Please design the panel that closes the rear of a small robot's aluminium base and lets its cables out. Heights are from the base's sole, sideways positions from its centre line, plus to the right as seen from outside.

The recess is 90.6 × 167.6 mm, 1.5 mm deep, with 4.8 mm corners, and starts 3.7 mm up. Six M3 threads lie at ±39, at heights 13, 90 and 168. The opening behind spans ±34, from 14 to 153.

Five nylon glands with inside locknuts go through it. Three have fixed places: M20 for the motor cable at −18, 75; M16 for the user cable at +19, 75; M25 for the encoder cables at +12, 38. An M4 earth stud sits at +2, 59. The M12 brake gland and the M16 air gland are yours to place. Locknuts measure 17, 22, 26 and 32 mm across flats for M12 to M25.

A wire on the stud earths the panel, and its inner face should touch the base's bare recess too. Indoor use, 600 a year.

The recess sets the outline: 90 × 167 mm with 4.5 mm corners leaves 0.3 mm all round, and 1.5 mm sheet lies flush.

I choose galvanised steel, laser cut. Zinc keeps the inner face from rusting while it stays unpainted, and that bare face touches the base's bare recess. The panel's protective earth is the wire on its stud. Only the outside is painted. At 600 a year the laser needs no punch tool for the gland pattern.

Each gland hole is 0.3 mm over its thread. The brake gland goes at −23, 38, level with the encoder gland: 35 mm between centres leaves over 6 mm between the locknuts' corners, and its own locknut still clears the opening's side. The air gland goes on the centre line at 110, above the others, with more than 10 mm to the nearest locknut.

The earth stud is pressed flush into a 4 mm hole. Six 3.4 mm holes take the M3 screws.

The model, in build123d:

```python
"""Rear panel. Its inner face is z = 0, and x points to the right as seen from outside."""

from build123d import *

CLEAR = {3: 3.4, 4: 4.5, 5: 5.5, 6: 6.6}
DECK_Z = 175
PANEL_W = 90
PANEL_H = 167
PANEL_T = 1.5
PANEL_R = 4.5
PANEL_Z = DECK_Z / 2
PANEL_HOLES = [(side * 39, z) for z in (13, 90, 168) for side in (1, -1)]
GLANDS = {"air": (16, 0, 110), "motor": (20, -18, 75), "user": (16, 19, 75), "encoder": (25, 12, 38), "brake": (12, -23, 38)}  # thread, place sideways, height
GLAND_PLAY = 0.3
REAR_EARTH = (2, 59)
DOWN = (Align.CENTER, Align.CENTER, Align.MAX)


def drilled(d, depth):
    Cylinder(d / 2, depth, align=DOWN, mode=Mode.SUBTRACT)


def panel_blank(glands=()):
    """A panel as the laser leaves it; y is the height above the base's sole."""
    with BuildSketch() as blank:
        with Locations((0, PANEL_Z)):
            RectangleRounded(PANEL_W, PANEL_H, PANEL_R)
        with Locations(*PANEL_HOLES):
            Circle(CLEAR[3] / 2, mode=Mode.SUBTRACT)
        for d, y, z in glands:
            with Locations((y, z)):
                Circle((d + GLAND_PLAY) / 2, mode=Mode.SUBTRACT)
    return blank.sketch


with BuildPart() as panel:
    extrude(panel_blank(GLANDS.values()), amount=PANEL_T, dir=(0, 0, 1))
    with Locations((*REAR_EARTH, PANEL_T)):  # flush earth stud
        drilled(4, PANEL_T)

result = panel.part
```
